A pendulum clock's escape wheel has 30 teeth with their tips on a 12 mm radius, and is 0.6 mm thick. Design the anchor that stops it and takes its push. The anchor is fast on a 4 mm arbor, 16.8 mm from the wheel's axis, and rocks with the pendulum, normally 4° to either side and at times 2.5° more. Half a tooth must pass at each beat. The pivots of both arbors have 0.05 mm of play in their holes, and each arbor can shift 0.3 mm endwise. The driving force fades by about half over a week, and the rate should follow it as little as a cheap movement allows. The pallets see nine thousand beats an hour, with a trace of oil; 20,000 pieces a year.

The pallets stand 45° to either side of the line of centres, 7½ teeth apart, so one lets go as the other catches. Each impulse face takes 3.5° of the wheel's turn and gives the anchor 4°.

A tooth lands 0.8° past the impulse corner, about 0.17 mm, which is safe against the pivots' play. The locking faces are neither fully dead nor full recoil: they push the wheel back by 0.12° for each degree of swing, taken over the whole face. Because the faces are straight, the two pallets differ within the normal 4°: about 0.05° for each degree on the entry pallet and 0.18° on the exit pallet. This slight recoil steadies the swing as the drive fades. The faces are 10° long, enough for the largest swing.

The anchor is flat, 2 mm thick, so a 0.6 mm wheel stays on it through all end play. The 8 mm boss leaves 2 mm of steel round the bore and clears the teeth by 0.8 mm.

It is stamped from C45 and hardened, because the pallets take all the sliding. The bore and the four working faces are ground afterwards, so hardening can't spoil their places.

CAD program (CadQuery, mm):

```python
"""Verge."""

from math import cos, radians, sin
import cadquery as cq


def polar(r, angle):
    return (r * cos(radians(angle)), r * sin(radians(angle)))


LEVER_D = 4
ESCAPE_R = 12
VERGE_DISTANCE = 16.8
VERGE_T = 2
PALLET_SPAN = 45
IMPULSE = 3.5
ESCAPING, LOCK, LOCK_FACE, RECOIL = 2.4, 0.8, 10, 0.12  # degrees of the verge: half the escaping arc, the lock, its face; the wheel's recoil for each, as a mean over the face


def on_verge(r, angle, swing=0):
    """A place about the escape wheel as a point of the verge."""
    x, y = polar(r, angle)
    x -= VERGE_DISTANCE
    c, s = polar(1, -swing)
    return (x * c - y * s, x * s + y * c)


def pallet(side):
    """The entry (-1) or exit (1) pallet: the corner that a tooth drops off, the end of the impulse face, the end of the locking face."""
    landing, swing = side * PALLET_SPAN - IMPULSE / 2, ESCAPING - LOCK
    drop = on_verge(ESCAPE_R, landing + IMPULSE, -side * ESCAPING)
    corner = on_verge(ESCAPE_R, landing, side * swing)
    heel = on_verge(ESCAPE_R, landing - RECOIL * LOCK_FACE, side * (swing + LOCK_FACE))
    return [drop, corner, heel]


outline = [
    *pallet(-1), on_verge(17.6, -44), on_verge(19, 0), on_verge(17.6, 40), on_verge(15, 52), *pallet(1),
    on_verge(15, 30), on_verge(14, 0), on_verge(14.4, -38),
]

result = (
    cq.Workplane("XY")
    .polyline(outline).close()
    .extrude(VERGE_T)
    .union(cq.Workplane("XY").circle(4).extrude(VERGE_T))
    .cut(cq.Workplane("XY").circle(LEVER_D / 2).extrude(VERGE_T))
)
```
